- Holds 10 litres of pesticide between a drone's legs and carries its packs and pump.
- Datum: ground under the drone's middle; x right as seen from the front, y aft, z up.
- Supports: four lugs, tops at z = 274, M4 screws from below at (±134, ±60).
- Legs: 20 mm, at y = ±60, x = ±174 at z = 276, leaning inward 21° going up. There the lugs' clamps grip them, 26.4 mm across and 28 mm long.
- Pack tray, 164 mm wide: M4 at (±66, ±108), z = 288. Packs 3.9 kg.
- Pump, 0.4 kg: M4 from below at (±34, −6) and (±34, 28), z = 142.
- Filler cap: 104 mm neck, 5 mm pitch, opening at least 80 mm, leaning 17° forward at the front.
- Outlet cap: 40 mm neck, 5 mm pitch, facing down at (0, −90), mouth at z = 106.
- Room: x ±185, y −320 to 185, z 95 to 350.
- Load: 2.4 g when full.
- 1,000 a year.

A closed vessel with pockets on every side suits rotational moulding: it needs no core and leaves no seam to leak. HDPE resists pesticides. The wall is 3 mm, and edges are rounded so that powder fills them evenly. Sharp inside corners would thin and notch the wall, which needs a radius of at least 3 mm there; 0.5 mm would fall 2.5 mm short. So the seams where the front and the outlet's cone join the body, and the roots of both necks, are rounded to 3 mm. The front and the cone are wide enough to leave room for that beside the necks, and the body is flat where the front joins it, so that the radius runs evenly all round.

Full, with packs and pump, it weighs about 15.4 kg. At 2.4 g the lugs take 15.4 × 9.81 × 2.4 / 4 = 91 N each on average, the front ones more. Pockets 38 mm wide form ledges that rest on the lugs, so the screws don't hang the load. Grooves let the legs pass.

The back is sunk to a flat floor at z = 286 for the tray. Threads in 3 mm of HDPE would strip, so blind sockets are moulded for brass M4 inserts, whose 2 mm rims meet the neighbours.

Both necks have two turns of moulded thread. They are moulded shut, then hole saws open them to 91 and 27 mm. A cone leads to the outlet, the lowest point. The front runs forward under the filler. Capacity is about 11.4 litres to the brim, to be measured.

CAD program (build123d, mm):

```python
"""Tank."""

from functools import cache
from math import cos, radians, sin, tan
from typing import NamedTuple
from build123d import *

SKID_X = 271
FOAM_D = 48
SKID_Z = FOAM_D / 2
LEG_D = 20
SPLAY = 21
LEG_Y = 60
TANK_WALL, TANK_ROUND, TANK_EDGE = 3, 8, 6
TANK_ROOT = 3  # the least radius of an inside corner, where the moulded wall would thin
TANK_TOP, TANK_BOTTOM, TANK_X = 310, 144, 165
TANK_BACK = 165
WELL_Z, WELL_X, WELL_FRONT = 286, 90, -128
DIP_Y, DIP_Z, FLANK_X, FLANK_Y, FLANK_Z = 34, 300, 142, 22, 280  # the notch across the shoulders and the recess below it
SNOUT_Z, SNOUT_BACK = 194, -155  # the underside of the front, and the back of its top
LEDGE_Z, LEDGE_X, HANGER_X, POCKET_W = 276, 122, 134, 38
FILLER_TILT = 17
FILLER = Plane((0, -229, TANK_TOP), (1, 0, 0), (0, -sin(radians(FILLER_TILT)), cos(radians(FILLER_TILT))))
FILLER_D = 104
FILLER_H = 20
NECK_PITCH = 5
NECK_TURNS = 2
NECK_START = 4
RIDGE_H = 1.5
RIDGE_TIP = 1
NECK_LAND = 6.5
SUMP_Y = -90
SUMP_Z = 125
OUTLET_D = 40
OUTLET_Z = 106
INSERT_HOLE = 6.4
INSERT_L = 9
TRAY_BOLT = (66, 108)
PUMP_FEET = [(x, y) for x in (-34, 34) for y in (-6, 28)]
ADD = Mode.ADD
CUT = Mode.SUBTRACT
Z = Vector(0, 0, 1)
QUARTERS = [(-1, -1), (1, -1), (1, 1), (-1, 1)]


class Drilling(NamedTuple):
    """A drilled hole. With thread, it is tapped so deep and d is the thread's size."""
    at: VectorLike
    along: Vector
    d: float
    depth: float
    thread: float = 0
    countersink: float = 0


def four(x, y):
    return [(i * x, j * y) for i, j in QUARTERS]


def both_sides(half):
    return [*half, *((x, -y) for x, y in reversed(half))]


def level(z):
    return Plane.XY.offset(z)


def outline(points, plane=Plane.XY, r=0):
    area = sum(a[0] * b[1] - a[1] * b[0] for a, b in zip(points, [*points[1:], points[0]]))
    with BuildSketch(plane) as sketch:
        Polygon(*(points if area > 0 else points[::-1]), align=None)
        if r:
            fillet(sketch.vertices(), r)
    return sketch.sketch


def peg(at, along, d, length, mode=ADD, draft=0):
    plane, tip = Plane(Vector(at), z_dir=along), d / 2 - length * tan(radians(draft))
    add(Solid.make_cone(d / 2, tip, length, plane) if draft else Solid.make_cylinder(d / 2, length, plane), mode=mode)


def facet(points, inside, inset=0, mirrors=QUARTERS):
    """Slices off what lies beyond the plane through three points, and beyond its mirror images."""
    for i, j in mirrors:
        a, b, c = (Vector(i * x, j * y, z) for x, y, z in points)
        normal = (b - a).cross(c - a).normalized()
        normal *= 1 if normal.dot(Vector(inside) - a) > 0 else -1
        split(bisect_by=Plane(a + normal * inset, z_dir=normal), keep=Keep.TOP)


def across(a, b):
    """Three points of the plane through a and b that runs along X."""
    return [a, b, (a[0] - 10, a[1], a[2])]


def lengthwise(a, b):
    """Three points of the plane through a and b that runs along Y."""
    return [a, b, (a[0], a[1] - 10, a[2])]


def aim(at, along):
    """The place at a point with its z along a direction."""
    return Plane(Vector(at), z_dir=along).location


def point(place, x=0, y=0, z=0):
    return (place * Pos(x, y, z)).position


def way(place, direction):
    return point(place, *direction) - place.position


def leg_place(i, j, z):
    """On a leg's axis at height z: its z runs up the leg, its x outward."""
    x = SKID_X - (z - SKID_Z) * tan(radians(SPLAY))
    return Pos(i * x, j * LEG_Y, z) * Rot(0, 0, 90 - 90 * i) * Rot(0, -SPLAY, 0)


INSERTS = [*(aim((x, y, LEDGE_Z), -Z) for x, y in four(HANGER_X, LEG_Y)), *(aim((x, y, WELL_Z), Z) for x, y in four(*TRAY_BOLT)),
           *(aim((x, y, TANK_BOTTOM), -Z) for x, y in PUMP_FEET)]
FILLER_MOUTH, OUTLET_MOUTH = FILLER.offset(FILLER_H).location, aim((0, SUMP_Y, OUTLET_Z), -Z)
NECKS = [(FILLER_MOUTH, FILLER_D, FILLER_H), (OUTLET_MOUTH, OUTLET_D, SUMP_Z - OUTLET_Z)]


def rounded_block(low, high, r, grow=0):
    with BuildPart() as block:
        with Locations((Vector(low) + Vector(high)) / 2):
            Box(*(abs(b - a) + 2 * grow for a, b in zip(low, high)))
        fillet(block.edges(), r + grow)
    return block.part


def clamp_pockets(grow=0):
    return [rounded_block((i * LEDGE_X, j * LEG_Y - POCKET_W / 2, TANK_BOTTOM), (i * 200, j * LEG_Y + POCKET_W / 2, LEDGE_Z), 4, grow) for i, j in QUARTERS]


def neck_thread(d, turns=range(1, NECK_TURNS + 1), play=0):
    """Turns of a neck's ridge, counted down from its mouth at z = 0; with play, the groove in its cap."""
    crest, depth = d / 2 + play, RIDGE_H + play + 0.3
    half = [(crest - depth, RIDGE_TIP / 2 + play + depth * tan(radians(30))), (crest, RIDGE_TIP / 2 + play)]
    with BuildPart() as turn:
        with BuildLine() as path:
            Helix(NECK_PITCH, NECK_PITCH, crest)
        sweep(outline(both_sides(half), Plane.XZ), path.line, is_frenet=True)
    return [Pos(0, 0, -NECK_START - n * NECK_PITCH) * turn.part for n in turns]


@cache
def tank_form(inset):
    """The closed tank, inset from its outer skin."""
    inside, sides, one, r = (0, 0, 240), QUARTERS[2:], QUARTERS[2:3], TANK_ROUND
    with BuildPart() as hull:
        with BuildSketch(level(TANK_BOTTOM + r)):
            half = [(72, -176), (TANK_X, -112), (TANK_X, 104), (118, TANK_BACK)]  # flat in front, wider than the snout and its root
            Polygon(*half, *((-x, y) for x, y in reversed(half)), align=None)
            offset(amount=-r, kind=Kind.INTERSECTION)
        extrude(amount=TANK_TOP - TANK_BOTTOM - 2 * r)
        facet(lengthwise((145, 0, TANK_TOP), (TANK_X, 0, 272)), inside, r, sides)
        facet(lengthwise((TANK_X, 0, 248), (68, 0, TANK_BOTTOM)), inside, r, sides)
        facet(across((0, -176, 184), (0, -150, TANK_BOTTOM)), inside, r, one)
        facet(across((0, 45, TANK_BOTTOM), (0, TANK_BACK, 252)), inside, r, one)
        offset(amount=r - inset)
    with BuildPart() as snout:
        with BuildSketch(level(SNOUT_Z + r)):
            with Locations((0, FILLER.origin.Y + 60)):
                SlotCenterToCenter(120, 2 * (63 - r), rotation=90)  # leaves a flat for the root of the filler's neck
        extrude(amount=200)
        split(bisect_by=FILLER.offset(-r), keep=Keep.BOTTOM)
        facet(across((0, SNOUT_BACK, 328), (0, SNOUT_BACK, 292)), (0, -200, 250), r, one)
        facet(across((0, -288, 272), (0, -190, 188)), inside, r, one)
        offset(amount=r - inset)
    with BuildPart() as form:
        add(hull.part)
        add(snout.part)
        fillet(form.edges(Select.NEW), TANK_ROOT + inset)
        peg((0, SUMP_Y, TANK_BOTTOM + 4), -Z, 86 - 2.6 * inset, TANK_BOTTOM + 4 - SUMP_Z - inset, draft=40)
        fillet(form.edges(Select.NEW), TANK_ROOT + inset)
        # the shoulders' notch and recesses, the packs' well, pockets for the clamps and grooves for the legs
        add(rounded_block((-200, -DIP_Y, DIP_Z), (200, DIP_Y, 400), 3, inset), mode=CUT)
        fillet(form.edges(Select.NEW), TANK_EDGE - inset)
        add([rounded_block((i * FLANK_X, -FLANK_Y, FLANK_Z), (i * 200, FLANK_Y, 400), 4, inset) for i in (-1, 1)], mode=CUT)
        fillet(form.edges(Select.NEW), TANK_EDGE - inset)
        add(rounded_block((-WELL_X, WELL_FRONT, WELL_Z), (WELL_X, 250, 400), 4, inset), mode=CUT)
        fillet(form.edges(Select.NEW), TANK_EDGE - inset)
        add(clamp_pockets(inset), mode=CUT)
        fillet(form.edges(Select.NEW), TANK_EDGE - inset)
        for i, j in QUARTERS:
            leg = leg_place(i, j, LEDGE_Z - 15)
            peg(leg.position, way(leg, Z), LEG_D + 10 + 2 * inset, 80, CUT)
            fillet(form.edges(Select.NEW), TANK_WALL + 1.5 - inset)
        for place in INSERTS:
            with BuildPart(mode=Mode.PRIVATE) as boss:
                peg(point(place, z=1), way(place, -Z), INSERT_HOLE + 2 * inset, INSERT_L + 4 + inset)
                fillet(boss.edges().filter_by(GeomType.CIRCLE).sort_by_distance(place.position)[-1], 3 + inset)
            add(boss.part, mode=CUT)
        for mouth, d, height in NECKS:
            peg(point(mouth, z=-inset), way(mouth, -Z), d - 2 * (RIDGE_H + inset), height + 4)
            fillet(form.edges(Select.NEW), TANK_ROOT + inset)
            if not inset:
                add([mouth * turn for turn in neck_thread(d)])
    return form.part


TANK_HOLES = [Drilling(mouth.position, way(mouth, -Z), d - 2 * NECK_LAND, TANK_WALL + 2) for mouth, d, _ in NECKS]

with BuildPart() as part:
    add(tank_form(0))
    add(tank_form(TANK_WALL), mode=CUT)
    for hole in TANK_HOLES:
        peg(*hole[:4], CUT)

result = part.part
```
